- Body of a vacuum chuck that holds a 300 mm silicon wafer flat while a cup wheel grinds it to 0.1 mm.
- Datum: the chuck's axis at the wafer's face.
- A porous alumina plate, 296 mm in diameter and 10 mm thick, is bonded in, flush with that face. Plate and body are then ground together by the machine's own wheel.
- Below is a steel platen of 350 mm diameter, its top 35 mm under the datum. Vacuum of 80 kPa, and water for release, come through its 10 mm bore; a seal ring of 52 mm outside diameter lies round the bore. Four tapped M6 holes on a 330 mm circle in the platen take the body's screws.
- A gauge tip of 3 mm diameter reads the body's height beside the wafer, at 153 mm radius.
- The wheel, 302 mm in diameter, turns 148 mm off the axis and so overhangs the chuck's edge.
- Grinding force up to 300 N; 300 rpm; pure water and silicon slurry.
- 90 a year.

The body has to spread vacuum under the plate, seal it at the wafer's edge, and be ground in one pass with the plate. I make it of dense alumina, so the wheel meets the same ceramic everywhere and slurry doesn't corrode it. It is pressed, machined green with stock to spare, and fired. Firing leaves about ±1%, which is 3 mm on the pocket's width, and the plate has only 0.2 mm of play there. So both faces, the pocket, the rim and the screw holes are ground to size with diamond after firing.

The pocket is 296.2 mm wide and 10 mm deep. A 300 mm wafer overlaps the dense rim by 1.9 mm, which closes the vacuum. On the plate's area 80 kPa gives π/4 × 0.296² × 80,000 = 5.5 kN. The rim goes on to 310 mm, so the gauge tip has 5 mm of bare ceramic beside the wafer.

Four ring grooves and a cross, 4 mm wide and 2 mm deep, carry the vacuum from the 10 mm bore. The lands between the rings, about 30 mm wide, support the plate.

Outside the rim a ledge lies 15 mm lower. The heads of its four M6 screws end 9 mm below the wafer's face, out of the wheel's way.

CAD program (build123d, mm):

```python
"""Chuck frame. Origin: on the chuck's axis, 145 below the wafer's face; z points up."""

import math
from typing import NamedTuple
from build123d import *

BED_Z = 640
WORK_Z = 920
ADD, CUT = Mode.ADD, Mode.SUBTRACT
Z = Vector(0, 0, 1)
PITCH = {3: 0.5, 4: 0.7, 5: 0.8, 6: 1, 8: 1.25, 10: 1.5, 12: 1.75, 16: 2, 20: 2.5}
CLEAR = {3: 3.4, 4: 4.5, 5: 5.5, 6: 6.6, 8: 9, 10: 11, 12: 13.5, 16: 17.5, 20: 22}
HEAD = {3: 5.5, 4: 7, 5: 8.5, 6: 10, 8: 13, 10: 16, 12: 18, 16: 24, 20: 30}


class Bevel(float):
    """A chamfer, in the place of a corner's radius."""


LEAD_IN, EDGE = Bevel(1), Bevel(0.5)


def spot(at, point=(0, 0, 0)):
    return (at * Pos(Vector(point))).position


def heading(at, way):
    return spot(at, way) - at.position


def polar(r, angle):
    return r * math.cos(math.radians(angle)), r * math.sin(math.radians(angle))


def on_circle(d, count, z, start=0):
    return [(*polar(d / 2, start + 360 * k / count), z) for k in range(count)]


def disc(d, at=((0, 0),), bore=0):
    with BuildSketch() as sketch:
        with Locations(*at):
            Circle(d / 2)
            if bore:
                Circle(bore / 2, mode=CUT)
    return sketch.sketch


def slots(length, w, at=((0, 0),), angle=0):
    with BuildSketch() as sketch:
        with Locations(*at):
            SlotOverall(length, w, rotation=angle)
    return sketch.sketch


def outline(corners):
    """A polygon of corners (u, v), (u, v, radius) or (u, v, Bevel)."""
    with BuildSketch() as sketch:
        Polygon(*[c[:2] for c in corners], align=None)
        for c in corners:
            if len(c) > 2 and c[2]:
                (chamfer if isinstance(c[2], Bevel) else fillet)(sketch.vertices().sort_by_distance((c[0], c[1], 0))[0], c[2])
    return sketch.sketch


def along_z(sketch, z0, z1, mode=ADD):
    """Extrudes a sketch in (x, y)."""
    extrude(Plane.XY.offset(z0) * sketch, z1 - z0, dir=Z, mode=mode)


def turned(corners, mode=ADD):
    """Revolves a section of corners (r, z) about z."""
    revolve(Plane.XZ * outline(corners), Axis.Z, mode=mode)


def drill(spots, way, d, start, end, pointed=False):
    with Locations(*[Plane(Vector(p) + way * end, z_dir=way).location for p in spots]):
        Cylinder(d / 2, end - start, align=(Align.CENTER, Align.CENTER, Align.MAX), mode=CUT)
        if pointed:
            Cone(d / 2, 0, 0.3 * d, align=(Align.CENTER, Align.CENTER, Align.MIN), mode=CUT)


def thread(d, a, b, male=False, pitch=None):
    return {"male": male, "d": d, "pitch": pitch or PITCH[d], "from": [round(v, 3) for v in a], "to": [round(v, 3) for v in b]}


class Screws(NamedTuple):
    """A pattern of cap screws: the heads bear at spots, the shanks point along way and pass through grip before their thread."""
    d: int
    length: int
    grip: float
    spots: list
    way: Vector = -Z

    def moved(self, at):
        return self._replace(spots=[spot(at, p) for p in self.spots], way=heading(at, self.way))

    def clear(self, sink=0):
        drill(self.spots, self.way, CLEAR[self.d], 0, self.grip)
        if sink:
            drill(self.spots, self.way, HEAD[self.d] + (1 if self.d < 8 else 2), -sink, 0)

    def tap(self, through=0):
        drill(self.spots, self.way, self.d, self.grip, self.grip + through if through else self.length + 3 * PITCH[self.d])

    def threads(self):
        return [thread(self.d, Vector(p) + self.way * self.grip, Vector(p) + self.way * (self.length + 2 * PITCH[self.d])) for p in self.spots]


WORK = WORK_Z - BED_Z
TABLE_TOP = 135
PLATEN_TOP, CHUCK_TOP, CHUCK_D, POROUS_D, POROUS_T = 110, WORK - TABLE_TOP, 350, 296, 10
CHUCK_SCREWS = Screws(6, 30, 20, on_circle(330, 4, PLATEN_TOP + 20))

floor, ledge = CHUCK_TOP - POROUS_T, PLATEN_TOP + CHUCK_SCREWS.grip
with BuildPart() as frame:
    turned([(5, PLATEN_TOP), (CHUCK_D / 2, PLATEN_TOP, EDGE), (CHUCK_D / 2, ledge, LEAD_IN), (155, ledge, 2), (155, CHUCK_TOP), (POROUS_D / 2 + 0.1, CHUCK_TOP), (POROUS_D / 2 + 0.1, floor), (5, floor)])
    for d in (70, 140, 210, 276):  # vacuum grooves
        along_z(disc(d + 4, bore=d - 4), floor - 2, floor, CUT)
    for angle in (0, 90):
        along_z(slots(278, 4, angle=angle), floor - 2, floor, CUT)
    CHUCK_SCREWS.clear()

result = frame.part
```
